A crawler's bottom roller is built from two shells joined at its middle plane, and this is the shell that receives the other's centring spigot, 64 mm in diameter and 4 long. From that plane outward, the chain's link runs from 18 to 55 and must be carried and kept from wandering off; a bush of 48 outside, with a 57 × 3 flange, sits from 16.25 to 51.75 and is held by a circlip for a 58 bore; a face seal needs a 68 mm seat, 10 deep, in the end face at 68; and the shaft has a thrust collar 47 across and 32 wide in the middle. A spring 180 in diameter passes 150 above the axis of the last roller, a ledge can put 33 kN on each shell in stony mud, and 880 are needed yearly.

C45 can be turned, welded and then hardened for the stones, so it suits a shell that needs all three. With 0.45% carbon it cracks if it is welded cold, so both shells are heated to about 250 °C first and cool slowly afterwards. In halves, every bore is short and within reach of a boring bar.

The tread is 110 mm in diameter from 19 to 58, which leaves 7 mm under the spring. Outside it a flange of 132 stands 11 mm higher and begins 3 mm beyond the link, so it guides without rubbing. The tread's middle lies within 5 mm of the bush's, so little bending reaches the joint.

Between the treads the shell narrows to 74. There a 4 mm chamfer makes half the weld groove, and a 64 mm socket, 4.5 deep, centres the other shell without bottoming.

Inside, a 58 mm room holds oil round the thrust collar, then come the 48 seat, the circlip's groove and the seal's seat, whose 10 degree ramp wedges the rubber ring.

CAD program (CadQuery, mm):

```python
"""Roller half."""

import math
import cadquery as cq

END_PLAY = 0.5  # of every wheel along its shaft
LEAD_IN = 0.8  # chamfer at the mouth of the face seal's seat
ROLLER_D, ROLLER_FLANGE_D, ROLLER_WAIST_D = 110, 132, 74
ROLLER_TREAD_U, ROLLER_HALF_W = (19, 58), 68
THRUST_W = 32
BUSH_D = 48
BUSH_FLANGE_T = 3
FACE_SEAL_D = 68
SEAL_POCKET = 10
SEAT_LIP, SEAT_LIP_DEPTH, RAMP_DEPTH, RAMP_ANGLE = 0.3, 1.5, 3, 10  # the seat of a floating face seal: its retaining lip, and where its ramp starts
OIL_ROOM_D = 58
HALF_SPIGOT_D, HALF_SPIGOT_L = 64, 4  # centres a roller's halves for welding
BORE_CLIP = (61, 2.15, 2, 49)  # DIN 472 for the 58 bore: groove, its width, thickness, inside
CLIP_GAP, CLIP_LAND = 0.2, 4


def tan(angle):
    return math.tan(math.radians(angle))


def chamfered(corners):
    """The points of a turned outline of corners (r, z) or (r, z, chamfer)."""
    points = []
    for k, corner in enumerate(corners):
        if len(corner) == 2:
            points.append(corner)
            continue
        for other in (corners[k - 1], corners[(k + 1) % len(corners)]):
            share = corner[2] / math.dist(corner[:2], other[:2])
            points.append(tuple(a + share * (b - a) for a, b in zip(corner[:2], other[:2])))
    return points


def half_section(corners):
    return cq.Workplane("XZ").polyline(chamfered(corners)).close()


def ramp_r(d, depth):
    return d / 2 - (depth - RAMP_DEPTH) * tan(RAMP_ANGLE)


def seal_seat(d):
    """The seat of a floating face seal, going down from the origin: lead-in, retaining lip, and the ramp that wedges the toric."""
    lip = d / 2 - SEAT_LIP
    return half_section([(0, 0), (lip + LEAD_IN, 0), (lip, -LEAD_IN), (lip, -SEAT_LIP_DEPTH), (d / 2, -SEAT_LIP_DEPTH), (d / 2, -RAMP_DEPTH),
                         (ramp_r(d, SEAL_POCKET), -SEAL_POCKET), (0, -SEAL_POCKET)]).revolve(360, (0, 0, 0), (0, 1, 0))


ROLLER_FLOOR = ROLLER_HALF_W - SEAL_POCKET  # of the seal pockets
OIL_ROOM_U = (THRUST_W + END_PLAY) / 2  # the shaft's collar runs between the two bushes
BORE_GROOVE_U = (ROLLER_FLOOR - CLIP_LAND - BORE_CLIP[1], ROLLER_FLOOR - CLIP_LAND)  # a circlip backs each bush against its side thrust
BUSH_FACE_U = BORE_GROOVE_U[0] - CLIP_GAP / 2
SOCKET_JOINT = [(OIL_ROOM_D / 2, HALF_SPIGOT_L + 0.5), (HALF_SPIGOT_D / 2, HALF_SPIGOT_L + 0.5), (HALF_SPIGOT_D / 2, 0, 0.3)]


def roller_half_outline(joint_face):
    waist, tread, flange, bore = ROLLER_WAIST_D / 2, ROLLER_D / 2, ROLLER_FLANGE_D / 2, BUSH_D / 2
    (inner, outer), room, seat = ROLLER_TREAD_U, OIL_ROOM_D / 2, BUSH_FACE_U - BUSH_FLANGE_T
    groove, (near, far) = BORE_CLIP[0] / 2, BORE_GROOVE_U
    return [*joint_face, (waist, 0, 4), (waist, inner - 7), (tread, inner - 2, 2), (tread, outer), (flange, outer + 3), (flange, ROLLER_HALF_W, 2),
            (room, ROLLER_HALF_W), (room, far), (groove, far), (groove, near), (room, near), (room, seat), (bore, seat, 1), (bore, OIL_ROOM_U), (room, OIL_ROOM_U)]


half = (
    half_section(roller_half_outline(SOCKET_JOINT))
    .revolve(360, (0, 0, 0), (0, 1, 0))
    .cut(seal_seat(FACE_SEAL_D).translate((0, 0, ROLLER_HALF_W)))
)

result = half
```
